- The moving plate of a vertical dosing stage. Datum: rail centreline, back face, half height; x right, y back, z up, in mm.
- Two guide blocks behind, centres z=±38: M3 threads, 3 deep, at x=±7.5, z ±5 from each centre.
- Nut bracket on the left: tenon 16.95 high and 3 long, centred on z=−34.9, end at x=−19, held by M4 screws along x at y=−5, z=−39.5/−30.3. The plate must shift 0.2 sideways to align the nut.
- Pusher bar on the front's lower 12 mm: M3 at x=−15.5/14.5, z=−47; 3 mm pins at x=−9/8, z=−49.5.
- Customer tools: M4 at x=0, z=0/±20; 2.5 mm pin holes at z=±36.
- Magnet 3×2 in the back at x=18, z=16.
- A fixed plate ends at x=−10.5 and comes down to z=10.
- Screw thrust 300 N at x=−32.5, y=12. Yearly need: 200.

Both blocks must sit on one plane, so the back is faced in a single cut on a milled plate of aluminium 6061.

The plate is 106 mm high and 10 mm thick. The screw's 300 N acts 17 mm behind its mid-plane and twists the lower left part. This part is 48 mm high, and 5.1 N m on 48 × 10² / 3 mm³ gives 3 MPa. Above z=−5 the left edge steps back to x=−10 and passes the fixed plate with 0.5 mm to spare, or 0.3 mm when the plate is shifted 0.2 mm to the left; an R5 fillet eases the step.

The bracket's notch is 17 mm high and 2.9 mm deep, so the tenon seats on its end. Its flanks have 0.05 mm of play.

The block screws have 3.4 mm holes, which give the 0.2 mm of float. Their counterbores are 2.5 mm deep for low heads, and 7.5 mm of metal stays under them. An M3 x 10 screw then enters the 3 mm threads by 2.5 mm.

The model, in FreeCAD:

```python
"""Carriage."""

import math
import FreeCAD as App
import Part
from FreeCAD import Vector

FRONT = App.Rotation(Vector(1, 0, 0), 90)
BACK = App.Rotation(Vector(1, 0, 0), -90)
LEFT = App.Rotation(Vector(0, 1, 0), -90)
PITCH = {2: 0.4, 2.5: 0.45, 3: 0.5, 4: 0.7, 5: 0.8}
CLEARANCE = {2.5: 2.9, 3: 3.4, 4: 4.5}
COUNTERBORE = {2.5: 5, 3: 6, 4: 7.5}
LEAD_IN, SMALL_LEAD_IN, THREAD_LEAD_IN = 0.3, 0.2, 0.1
DRILL_POINT = 140
RUN_OUT = 3  # pitches of core hole under a blind thread
REAM_ROOM = 1  # drilled depth under a blind reamed hole
REAM_STOCK = 0.2  # on the diameter
RAIL_SEAT = -2
DOWEL_D = 3
DOWEL_SEAT = 5
DOWEL_TIGHT = DOWEL_D - 0.02
RAIL_X = 32.5
GUIDE_H = 10
BLOCK_HOLES = [(x, z) for x in (-7.5, 7.5) for z in (-5, 5)]
BLOCKS = (-38, 38)  # from the carriage's middle
CARRIAGE_AT = (RAIL_X, RAIL_SEAT - GUIDE_H, 54)
CARRIAGE_T, CARRIAGE_L = 10, 106
CARRIAGE_LEFT, CARRIAGE_RIGHT, CARRIAGE_HEEL = -10, 20.5, -21.9
STEP_Z, STEP_R = -5, 5
CARRIAGE_SCREWS = [(x, block + z) for block in BLOCKS for x, z in BLOCK_HOLES]
CARRIAGE_SINK_D, CARRIAGE_SINK = 6.5, 2.5  # low heads; the tips stay 0.5 off the floor of the blocks' holes
TOOL_HOLES = (-20, 0, 20)  # M4, for the customer
PIN_HOLES, PIN_HOLE_D = (-36, 36), 2.5
MAGNET_AT, MAGNET_D, MAGNET_H = (18, 16), 3, 2
GLUE_GAP = 0.1
BRACKET_Z = 16.4
BRACKET_HALF = 10.5
BRACKET_SCREW_Y = -17
BRACKET_SCREWS = (-1.9, 7.3)
BRACKET_THREAD = 7
TENON_W = 17
TENON_L = 3
TENON_Z, TENON_END = sum(BRACKET_SCREWS) / 2, BRACKET_HALF + TENON_L
NOTCH_X, NOTCH_Z = TENON_END - RAIL_X, BRACKET_Z + TENON_Z - CARRIAGE_AT[2]  # on the carriage
FOOT_H = 12
FOOT_SCREWS = (-15.5, 14.5)
FOOT_THREAD = 6.5
FOOT_DOWELS, FOOT_DOWEL_Z = (-9, 8), 3.5


def core(d):
    """Tap drill of a coarse thread."""
    return round(d - PITCH[d], 2)


def pilot(d):
    """Drill before a reamer."""
    return round(d - REAM_STOCK, 1)


def point(d):
    """Height of a drill's point."""
    return d / 2 / math.tan(math.radians(DRILL_POINT / 2))


def turned(profile):
    """A solid of revolution about z, from (radius, z) corners."""
    points = [Vector(r, 0, z) for r, z in profile]
    face = Part.Face(Part.makePolygon(points + points[:1]))
    return face.revolve(Vector(0, 0, 0), Vector(0, 0, 1), 360)


def hole(d, depth, under=(), lead=LEAD_IN):
    """The solid of a hole with a lead-in, down from z = 0; under: the (radius, z) corners of what lies below it."""
    wall = [(d / 2 + lead, 0), (d / 2, -lead)] if lead else [(d / 2, 0)]
    corners = [(0, 0), *wall, (d / 2, -depth), *under]
    if corners[-1][0] > 0:
        corners.append((0, corners[-1][1]))
    return turned(corners)


def tapped_hole(d, depth, drilled=None):
    drilled = drilled or depth + RUN_OUT * PITCH[d]
    return hole(d, depth, [(core(d) / 2, -depth), (core(d) / 2, -drilled), (0, -drilled - point(core(d)))], lead=THREAD_LEAD_IN)


def reamed_hole(d, depth):
    return hole(d, depth, [(pilot(d) / 2, -depth), (pilot(d) / 2, -depth - REAM_ROOM), (0, -depth - REAM_ROOM - point(pilot(d)))])


def counterbored_hole(d, sink, depth, sink_d=None, lead=LEAD_IN):
    return hole(sink_d or COUNTERBORE[d], sink, [(CLEARANCE[d] / 2, -sink), (CLEARANCE[d] / 2, -depth)], lead)


def on(way, places, tool):
    """Copies of a tool at places on a face that looks that way."""
    return [tool.transformed(App.Placement(Vector(*place), way).toMatrix()) for place in places]


top = CARRIAGE_L / 2
step_start = Vector(CARRIAGE_LEFT, 0, STEP_Z + STEP_R)
step_end = Vector(CARRIAGE_LEFT - STEP_R, 0, STEP_Z)
step_middle = Vector(
    CARRIAGE_LEFT - STEP_R + STEP_R * math.cos(math.radians(45)),
    0,
    STEP_Z + STEP_R - STEP_R * math.sin(math.radians(45)),
)
sides = Part.makePolygon([
    step_end,
    Vector(CARRIAGE_HEEL, 0, STEP_Z),
    Vector(CARRIAGE_HEEL, 0, -top),
    Vector(CARRIAGE_RIGHT, 0, -top),
    Vector(CARRIAGE_RIGHT, 0, top),
    Vector(CARRIAGE_LEFT, 0, top),
    step_start,
])
outline = Part.Wire(sides.Edges + [Part.Arc(step_start, step_middle, step_end).toShape()])
carriage = Part.Face(outline).extrude(Vector(0, -CARRIAGE_T, 0))

notch = Part.makeBox(
    NOTCH_X - CARRIAGE_HEEL, CARRIAGE_T, TENON_W,
    Vector(CARRIAGE_HEEL, -CARRIAGE_T, NOTCH_Z - TENON_W / 2),
)
carriage = carriage.cut(notch)

holes = on(FRONT, [(x, -CARRIAGE_T, z) for x, z in CARRIAGE_SCREWS],
           counterbored_hole(3, CARRIAGE_SINK, CARRIAGE_T, CARRIAGE_SINK_D, lead=0))
holes += on(FRONT, [(0, -CARRIAGE_T, z) for z in TOOL_HOLES],
            hole(4, CARRIAGE_T, lead=THREAD_LEAD_IN))
holes += on(FRONT, [(0, -CARRIAGE_T, z) for z in PIN_HOLES],
            hole(PIN_HOLE_D, CARRIAGE_T, lead=SMALL_LEAD_IN))
holes += on(FRONT, [(x, -CARRIAGE_T, FOOT_H / 2 - top) for x in FOOT_SCREWS],
            tapped_hole(3, FOOT_THREAD))
holes += on(FRONT, [(x, -CARRIAGE_T, FOOT_DOWEL_Z - top) for x in FOOT_DOWELS],
            reamed_hole(DOWEL_TIGHT, DOWEL_SEAT))
holes += on(LEFT, [(NOTCH_X, BRACKET_SCREW_Y - CARRIAGE_AT[1], BRACKET_Z + z - CARRIAGE_AT[2]) for z in BRACKET_SCREWS],
            tapped_hole(4, BRACKET_THREAD))
holes += on(BACK, [(MAGNET_AT[0], 0, MAGNET_AT[1])],
            hole(MAGNET_D + GLUE_GAP, MAGNET_H, lead=SMALL_LEAD_IN))

result = carriage.cut(holes)
Part.show(result)
```
